The lower body of a shop robot is a bell-shaped cover in two halves, and this is the rear one. Heights count from the floor, and widths from the robot's upright axis. It must overlap the top of a round base, 426 mm across and 280 mm high, and end at 635 mm, where the chest is 230 mm wide. The front half has the same outer shape and meets it on the plane through the axis. A panel with switch and fan is bonded inside, behind an opening of 146 × 62 mm with 28 mm corners, centred 428 mm up. A rib bonded inside carries the cover, and M4 screws hold this rib to the frame 56 mm either side, 500 mm up; their heads lie 30 mm behind the axis and are driven from outside. It carries only itself and light knocks. Visible; 60 a year.

This is a large, thin, smooth piece in small numbers, so I vacuum form it in ABS and paint it. The outer shape equals the front half's, so one tool serves both. The tool is hollow: the sheet's outside lies against it, and the visible face and the seams keep their size.

The wall is 2.5 mm. At the bottom the bell ends in a hem, 438 mm across, which reaches down to 272 mm. It overlaps the base by 8 mm and stands 3.5 mm off it. The hem's top falls outward by 10° and its edge is rounded to 10 mm, so the step leaves the tool.

The opening is routed after forming. So are two 9 mm holes, through which the M4 screws and their driver pass to the frame. The edges stop 0.2 mm short of the seam's plane at the sides and waist, which keeps the painted edges apart.

CAD program (FreeCAD, mm):

```python
"""Skirt rear. Origin on the robot's axis at the floor, z up; its outside, the robot's back, looks toward -y."""

import math
import FreeCAD as App
import Part
from FreeCAD import Vector

SHELL, SEAM, FORM_PAST = 2.5, 0.2, 10  # formed shells: wall, half a seam, run-out on the tool
WAIST_Z = 635
SKIRT_ROWS = [(305, 210, 41, 193), (390, 186, 41, 168), (475, 161, 42, 143), (560, 135, 44, 119), (645, 112, 47, 96)]
HEM_R, HEM_Z, HEM_TOP, HEM_ROUND, HEM_SLOPE = 219, 272, 314, 10, 10
SKIRT_WINDOW = (146, 62, 28)
SKIRT_WINDOW_Z = 428
RIB_Z = {"skirt": 500}
PILLAR_X = 56
PILLAR_WELL = 9
Y = Vector(0, 1, 0)
Z = Vector(0, 0, 1)
SIDES = (1, -1)


def sin(degrees):
    return math.sin(math.radians(degrees))


def cos(degrees):
    return math.cos(math.radians(degrees))


def tan(degrees):
    return math.tan(math.radians(degrees))


def block(xs, ys, zs):
    size = [max(v) - min(v) for v in (xs, ys, zs)]
    return Part.makeBox(*size, Vector(min(xs), min(ys), min(zs)))


def body_section(z, radius, crease, front, inset):
    """Half a section of the body: two round flanks and the flatter panel between their creases."""
    x, y = radius * sin(crease), radius * cos(crease)
    bow = (x * x + (front - y) ** 2) / (2 * (front - y))
    centre, radius, bow = bow - front, radius - inset, bow - inset
    y = (bow**2 - radius**2 - centre**2) / (2 * centre)
    x = math.sqrt(radius**2 - y * y)
    middle = (math.pi / 2 + math.atan2(x, y)) / 2
    mx, my = radius * math.sin(middle), radius * math.cos(middle)
    left, right = Vector(-radius, 0, z), Vector(radius, 0, z)
    crease_left, crease_right = Vector(-x, -y, z), Vector(x, -y, z)
    return Part.Wire([
        Part.Arc(left, Vector(-mx, -my, z), crease_left).toShape(),
        Part.Arc(crease_left, Vector(0, centre - bow, z), crease_right).toShape(),
        Part.Arc(crease_right, Vector(mx, -my, z), right).toShape(),
        Part.LineSegment(right, left).toShape(),
    ])


def lofted(rows, inset):
    slope = (rows[0][1] - rows[-1][1]) / (rows[-1][0] - rows[0][0])
    sections = [body_section(*row, inset * math.hypot(1, slope)) for row in rows]
    return Part.makeLoft(sections, True, False, False, 8)


def skirt_form(inset):
    """Half the skirt as a solid, inset from its outside; it runs past both ends."""
    r, top, low = HEM_R - inset, HEM_TOP - inset * tan(45 - HEM_SLOPE / 2), HEM_Z - FORM_PAST
    bend = 90 - HEM_SLOPE
    rounding = HEM_ROUND - inset
    reach = rounding * tan(bend / 2)
    foot, rim = Vector(0, 0, low), Vector(r, 0, low)
    start = Vector(r, 0, top - reach)
    middle = Vector(r - rounding + rounding * cos(bend / 2), 0, top - reach + rounding * sin(bend / 2))
    end = Vector(r - reach * cos(HEM_SLOPE), 0, top + reach * sin(HEM_SLOPE))
    peak = Vector(0, 0, top + r * tan(HEM_SLOPE))
    profile = Part.Wire([
        Part.LineSegment(foot, rim).toShape(),
        Part.LineSegment(rim, start).toShape(),
        Part.Arc(start, middle, end).toShape(),
        Part.LineSegment(end, peak).toShape(),
        Part.LineSegment(peak, foot).toShape(),
    ])
    hem = Part.Face(profile).revolve(Vector(0, 0, 0), -Z, 180)
    return hem.fuse(lofted(SKIRT_ROWS, inset))


def window(size, z):
    width, height, radius = size
    opening = block((-width / 2, width / 2), (-HEM_R, 0), (z - height / 2, z + height / 2))
    corners = [e for e in opening.Edges if e.BoundBox.YLength > 1]
    return opening.makeFillet(radius, corners)


def skirt_blank():
    shell = skirt_form(0)
    shell = shell.common(block((-HEM_R - 1, HEM_R + 1), (-HEM_R - 1, -SEAM), (HEM_Z, WAIST_Z - SEAM)))
    return shell.cut(skirt_form(SHELL))


def skirt_shell():
    return skirt_blank().cut(window(SKIRT_WINDOW, SKIRT_WINDOW_Z))


def pillar_places(*ribs):
    return [Vector(s * PILLAR_X, 0, RIB_Z[rib]) for rib in ribs for s in SIDES]


piece = skirt_shell()
for place in pillar_places("skirt"):
    piece = piece.cut(Part.makeCylinder(PILLAR_WELL / 2, HEM_R, place, -Y))

result = piece
Part.show(result)
```
